Adapter between a gear motor and the bearing block of a worm. Everything is measured from the worm's axis; y is sideways, z up.

- Motor: 32 mm body, 0.37 kg, 105 long; centring boss 16 x 1.5; four M3 threads, 8 deep, on a 26 circle at 45°
- Block: flat face with a 29 mm bore that holds a loose bush; M4 threads at y ±21, z ±9
- The bush must not slide out of its bore. The worm's collar pushes it against the plate when the lift is driven down onto its stop: 1.7 kN at 4.5 N m, 2.5 kN at the motor's current limit
- A bulkhead stands 6 mm behind the block's face, with an opening for the motor
- A lid lies 17.3 above the axis

The motor's keyed 8 mm shaft enters the worm, so it has to run in line with it. Torque is 4.5 N m either way, at 16 rpm. It sits inside a dry, gas-filled body. Build rate: 80 a year.

Six millimetres to the bulkhead settles the thickness: 5 mm, with every screw head countersunk. The torque is a small load: 4.5 N m on four screws at 22.8 mm from the axis is 49 N each. The worm's thrust governs. 2.5 kN pulls each M4 screw with 625 N and bows the plate between the screws, which stand 42 apart. The bush presses near its rim, on average 9.2 from the middle, so the moment is 1250 N x (21 - 9.2) mm = 14.8 N m. Beside the bore 17 mm of width is left, a section modulus of 71 mm³ at 5 thick, which gives 208 MPa. 6061-T6 yields at 240, so it holds with little to spare, and dry gas lets it stay uncoated.

The screws go in from opposite faces. The M3 heads lie in the face that meets the block, so the plate joins the motor first and then bears flat on the block. The M4 heads lie in the motor's face. They are outside its 32 mm body, where a key still reaches them.

A 16.05 bore centres the motor's boss, and the M4 countersinks centre the plate on the block. The plate covers the 29 mm bore all round that hole, which keeps the bush in.

At 56 x 33 it stays 0.8 below the lid. It is milled from flat stock with 3 mm corners.

CAD program (CadQuery, mm):

```python
"""Lift motor plate. Its x is the brief's y (sideways) and its y the brief's z (up); the motor's face lies on z = 0, the block's on z = 5."""

import cadquery as cq

LIFT_PLATE_T, LIFT_MOTOR_PCD, LIFT_PLATE_SCREWS = 5, 26, [(y, z) for y in (-21, 21) for z in (-9, 9)]
CLEAR = {1.6: 1.8, 2: 2.4, 2.5: 2.9, 3: 3.4, 4: 4.5, 5: 5.5, 6: 6.6, 8: 9}


def sunk(spots, m):
    """Clearance holes with the countersink of ISO 10642."""
    return spots.cskHole(CLEAR[m], 2.24 * m, 90)


plate = (
    cq.Workplane("XY")
    .rect(56, 33)
    .extrude(LIFT_PLATE_T)
    .edges("|Z")
    .fillet(3)
    .faces(">Z")
    .workplane(origin=(0, 0, 0))
    .cskHole(16.05, 16.05 + 2 * 0.3, 90)
)
plate = sunk(plate.faces(">Z").workplane(origin=(0, 0, 0)).polarArray(LIFT_MOTOR_PCD / 2, 45, 360, 4), 3)
plate = sunk(plate.faces("<Z").workplane(origin=(0, 0, 0)).pushPoints(LIFT_PLATE_SCREWS), 4)

result = plate
```
